Video unit and camera of a small quadcopter float together, about 11 g in all, on four rubber dampers. Please design the piece that joins them. Datum: middle of the motor pattern on the frame's underside; y aft, z up.

- Dampers at (±12.3, -20.5) and (±12.3, 14.5): 3 mm necks that grip a plate 0.9 thick, underside at z 11.7.
- Video board: 30 x 30 x 0.7, centred at (0, -3), underside at z 13.5, holes on a 25.5 square for 1.4 x 3.5 thread-forming screws. A shield 21.4 square hangs 1.8 below it.
- Camera: 13.4 wide, tilting from 10 to 30 degrees about y -31.2, z 16.2. Each flank has an M1.6 hole on that axis and another 3.8 away, 65 degrees below the camera's rearward axis.
- Whip antenna: a 3 mm round neck, 3.6 long, at y 15.5, z 19.7, pointing aft and 18 degrees up.

A roof lies below at z 9.6, with 4 mm screw bosses that rise to z 10.6 at (±18, -3), (0, -21) and (0, 15). Keep 1 mm free for the float. 12,000 a year.

The dampers fix the plate at 0.9 mm, so stiffness has to come from the outline: a frame 28.4 square round a 22.4 window, which clears the video unit's shield by 0.5 on each side.

Four bosses, 3.6 across, carry the board at z 13.5. They reach down to z 10.7, which gives the screws 2.8 mm of thread and still leaves 1.1 mm above the roof. The plate has the same 1.1 mm over the roof's rear screw boss.

Two upright arms hold the camera between them. Each has a 1.8 mm eye for the pivot screw and a curved slot at 3.8 mm radius for the second screw. The slot's ends stop the tilt at 10 and 30 degrees, and tightening both screws holds any angle between. Gussets join the arms to the plate.

The antenna snaps down into a clip on a pylon, with a 2.8 mm seat and a 2.4 mm mouth. It is moulded in PA6, with a slide on each side for eye and slot. The clip's seat is 0.2 mm wider than its mouth on each side, so a third slide forms it, drawn out aft along the antenna's axis.

The part in build123d (millimetres):

```python
"""Cradle."""

import math
from build123d import *

STACK_Y = -3  # middle of the video board
STACK_HOLES = 25.5  # standard 25.5 x 25.5 whoop pattern, for the video board
DAMPER_X, DAMPER_Y = 12.3, 17.5
DRAFT = 1
GRIP = 0.2  # a clip's seat is this much smaller than the antenna's soft sleeve
HOOD_R = 4
CRADLE_Z, CRADLE_T = 11.7, 0.9
DAMPER_NECK = 3
CRADLE_W, CRADLE_WINDOW, CRADLE_TAB_R = 28.4, 22.4, 2.3
CRADLE_BOSS_D = 3.6
CRADLE_BOSS_Z = 10.7
VIDEO_PILOT = 1.1
VIDEO_W = 30
VIDEO_Z = 13.5
WHIP_AT, WHIP_ANGLE, WHIP_D, WHIP_THROAT = (15.5, 19.7), 18, 3, 2.4
PYLON_W, PYLON_T, PYLON_FOOT = 5.2, 2, 8
TILT_AT = (-31.2, 16.2)
TILT_RANGE = (10, 30)
CAMERA_W = 13.4
TILT_SCREW_D = 1.6
TILT_CLEAR = 1.8
TILT_ARM_T = 0.9
TILT_EYE_R = 1.8
LOCK_REACH, LOCK_ANGLE = 3.8, 65  # a second screw, so far below the camera's rear axis, runs in a curved slot
ON_FLOOR = (Align.CENTER, Align.CENTER, Align.MIN)
DAMPERS = [(side * DAMPER_X, STACK_Y + end * DAMPER_Y) for end in (-1, 1) for side in (1, -1)]
VIDEO_SCREWS = [(side * STACK_HOLES / 2, STACK_Y + end * STACK_HOLES / 2) for end in (-1, 1) for side in (1, -1)]


def both_sides(half):
    """A symmetric outline from its left half."""
    return [*half, *((-x, y) for x, y in reversed(half) if x)]


def outline(points, plane=Plane.XY, radius=0):
    """A polygon on a plane, facing along the plane's normal."""
    turn = sum(a[0] * b[1] - b[0] * a[1] for a, b in zip(points, [*points[1:], points[0]]))
    with BuildSketch(plane) as sketch:
        Polygon(*(points if turn > 0 else points[::-1]), align=None)
        if radius:
            fillet(sketch.vertices(), radius)
    return sketch.sketch


def level(z):
    return Plane.XY.offset(z)


WHIP_PLANE = Plane((0, *WHIP_AT), x_dir=(1, 0, 0), z_dir=(0, math.cos(math.radians(WHIP_ANGLE)), math.sin(math.radians(WHIP_ANGLE))))


def whip_pylon():
    foot = CRADLE_Z + CRADLE_T
    with BuildPart() as pylon:
        with BuildSketch(Plane.XZ.offset(-WHIP_AT[0])):
            with Locations((0, WHIP_AT[1])):
                Circle(PYLON_W / 2)
            add(outline(both_sides([(PYLON_FOOT / 2, foot), (PYLON_W / 2 - 0.05, WHIP_AT[1] + 0.3)])))
        extrude(amount=PYLON_T, both=True)
        with BuildSketch(level(foot)), Locations((0, WHIP_AT[0])):
            Rectangle(2 * PYLON_FOOT, PYLON_T)
        extrude(amount=WHIP_AT[1], taper=DRAFT, mode=Mode.INTERSECT)
    return pylon.part


def tilt_holes():
    """In each tilt arm: the pivot's eye, and the slot whose ends stop the camera."""
    with BuildSketch() as holes, Locations(TILT_AT):
        Circle(TILT_CLEAR / 2)
        play = math.degrees((TILT_CLEAR - TILT_SCREW_D) / 2 / LOCK_REACH)
        SlotArc(CenterArc((0, 0), LOCK_REACH, play - LOCK_ANGLE - TILT_RANGE[1], TILT_RANGE[1] - TILT_RANGE[0] - 2 * play, mode=Mode.PRIVATE), TILT_CLEAR)
    return holes.sketch


front, flank = STACK_Y - VIDEO_W / 2 - 0.3, CAMERA_W / 2
with BuildPart() as cradle:
    with BuildSketch(level(CRADLE_Z)):
        with Locations((0, STACK_Y)):
            RectangleRounded(CRADLE_W, CRADLE_W, CRADLE_BOSS_D / 2)
            RectangleRounded(CRADLE_WINDOW, CRADLE_WINDOW, 2, mode=Mode.SUBTRACT)
        for (x, y), screw in zip(DAMPERS, VIDEO_SCREWS):
            with Locations((x, (y + screw[1]) / 2)):
                SlotCenterToCenter(abs(y - screw[1]), 2 * CRADLE_TAB_R, rotation=90)
        for side in (1, -1):  # gussets under the tilt arms
            add(outline([(side * x, y) for x, y in ((flank, front + 2), (DAMPER_X, front + 2), (DAMPER_X, DAMPERS[0][1] - 1), (flank + TILT_ARM_T, DAMPERS[0][1] - 3.5), (flank, DAMPERS[0][1] - 3.5))]))
        with Locations((0, WHIP_AT[0] + PYLON_T / 2 + 0.5)):
            RectangleRounded(PYLON_FOOT + 1, 2 * HOOD_R, 1, align=(Align.CENTER, Align.MAX))
    extrude(amount=CRADLE_T)
    with Locations(*((x, y, CRADLE_BOSS_Z) for x, y in VIDEO_SCREWS)):
        Cylinder(CRADLE_BOSS_D / 2, VIDEO_Z - CRADLE_BOSS_Z, align=ON_FLOOR)
    with BuildSketch(Plane.YZ.offset(flank)):  # tilt arms
        with Locations(TILT_AT):
            Circle(TILT_EYE_R)
            with PolarLocations(LOCK_REACH, 2, -LOCK_ANGLE - TILT_RANGE[1], TILT_RANGE[1] - TILT_RANGE[0], endpoint=True):
                Circle(TILT_EYE_R)
        with Locations((front, CRADLE_Z)):
            Rectangle(front - DAMPERS[0][1] + 3.5, 3, align=(Align.MAX, Align.MIN))
        make_hull()
        add(tilt_holes(), mode=Mode.SUBTRACT)
    mirror(extrude(amount=TILT_ARM_T), Plane.YZ)
    add(whip_pylon())
    with BuildSketch(WHIP_PLANE):  # the antenna snaps down into a clip
        Circle((WHIP_D - GRIP) / 2)
        add(outline(both_sides([(WHIP_THROAT / 2, 0), (WHIP_THROAT / 2, -WHIP_D / 2 + 0.3), (WHIP_THROAT / 2 + 0.6, -WHIP_D)])))
    extrude(amount=2 * PYLON_T, both=True, mode=Mode.SUBTRACT)
    with Locations(*((x, y, VIDEO_Z) for x, y in VIDEO_SCREWS)):
        Hole(VIDEO_PILOT / 2)
    with Locations(*((x, y, CRADLE_Z + CRADLE_T) for x, y in DAMPERS)):
        Hole(DAMPER_NECK / 2)

result = cradle.part
```
